Please design the arm that holds the end of a 46 mm supply hose beside a robot's forearm.

It bolts to a milled pad on the forearm with two M8 screws, 24 mm apart. Take the line through them as datum; the pad ends 13 mm outward from it. The hose clamp hangs underneath, 128 mm outward, on two M8 bolts, also 24 mm apart in the same direction. Its foot measures 66 × 26 mm, the long side parallel to the datum line. Some cells use a wider clamp with two M6 screws 76 mm apart, on the same centre, and the piece should take that too.

The hose tugs with up to 200 N, up or down, with every swing, and its end should stay put within 1 mm. Coolant mist. Yearly need: 400.

Pad and clamp lie in one plane, so a flat plate is enough: one laser cut, no bend, powder-coated.

Stiffness sets the thickness. The free length is 128 − 13 = 115 mm, and the plate is about 70 mm wide on average. In 5 mm steel, 200 N bends it by 0.7 mm. In 3 mm it would be about 3 mm, and the hose would whip. The stress at the pad's edge is then 200 × 115 / (59 × 5² / 6) = 94 MPa, which S355 bears for good. That is for a pull down. Pulled up, the plate lifts off the pad's edge and bends from the screw heads, which reach 7 mm outward from the datum. Over 121 mm, the 5 mm plate gives 0.8 mm, still within 1, and the stress is 200 × 121 / (57 × 5² / 6) = 102 MPa, which S355 bears too.

The outline follows the load and the holes. It is 52 mm wide at the root, widens to 84, and ends in a foot 98 × 36 mm. That covers the clamp's foot and leaves metal outside the two 6.6 mm holes for the wide clamp. The M8 holes are 9 mm. Corners are rounded, since hoses and hands come near.

The model, in FreeCAD:

```python
"""Hose bracket."""

import math

import FreeCAD as App
import Part
from FreeCAD import Vector

CLEAR = {3: 3.4, 4: 4.5, 5: 5.5, 6: 6.6, 8: 9, 10: 11, 12: 13.5, 16: 17.5, 24: 25}
BRACKET_T = 5
BRACKET_ROOT = 105
BRACKET_HOLDER_Z = 233
WIDE_HOLDER_BOLTS = 76  # spare holes in the hose bracket


def outline(points):
    """A face through points (x, y, corner radius)."""
    corners = [Vector(x, y, 0) for x, y, r in points]
    arcs = []
    for i, (x, y, r) in enumerate(points):
        corner = corners[i]
        before = (corners[i - 1] - corner).normalize()
        after = (corners[(i + 1) % len(corners)] - corner).normalize()
        half = before.getAngle(after) / 2
        length = r / math.tan(half)
        middle = corner + (before + after).normalize() * (r / math.sin(half) - r)
        arcs.append((corner + before * length, middle, corner + after * length))
    edges = []
    for i, (start, middle, end) in enumerate(arcs):
        edges.append(Part.makeLine(arcs[i - 1][2], start))
        edges.append(Part.Arc(start, middle, end).toShape())
    return Part.Face(Part.Wire(edges))


def holes(piece, points, d, depth):
    """Feature: holes through the piece."""
    return piece.cut([Part.makeCylinder(d / 2, depth + 2, Vector(x, y, -1)) for x, y in points])


def make_hose_bracket():
    reach = BRACKET_HOLDER_Z - BRACKET_ROOT
    face = outline([
        (-26, 14, 5),
        (26, 14, 5),
        (42, 18 - reach, 4),
        (49, 18 - reach, 2),
        (49, -18 - reach, 4),
        (-49, -18 - reach, 4),
        (-49, 18 - reach, 2),
        (-42, 18 - reach, 4),
    ])
    bracket = face.extrude(Vector(0, 0, BRACKET_T))
    bracket = holes(bracket, [(s * 12, y) for s in (-1, 1) for y in (0, -reach)], CLEAR[8], BRACKET_T)
    bracket = holes(bracket, [(s * WIDE_HOLDER_BOLTS / 2, -reach) for s in (-1, 1)], CLEAR[6], BRACKET_T)
    return bracket


result = make_hose_bracket()
Part.show(result)
```
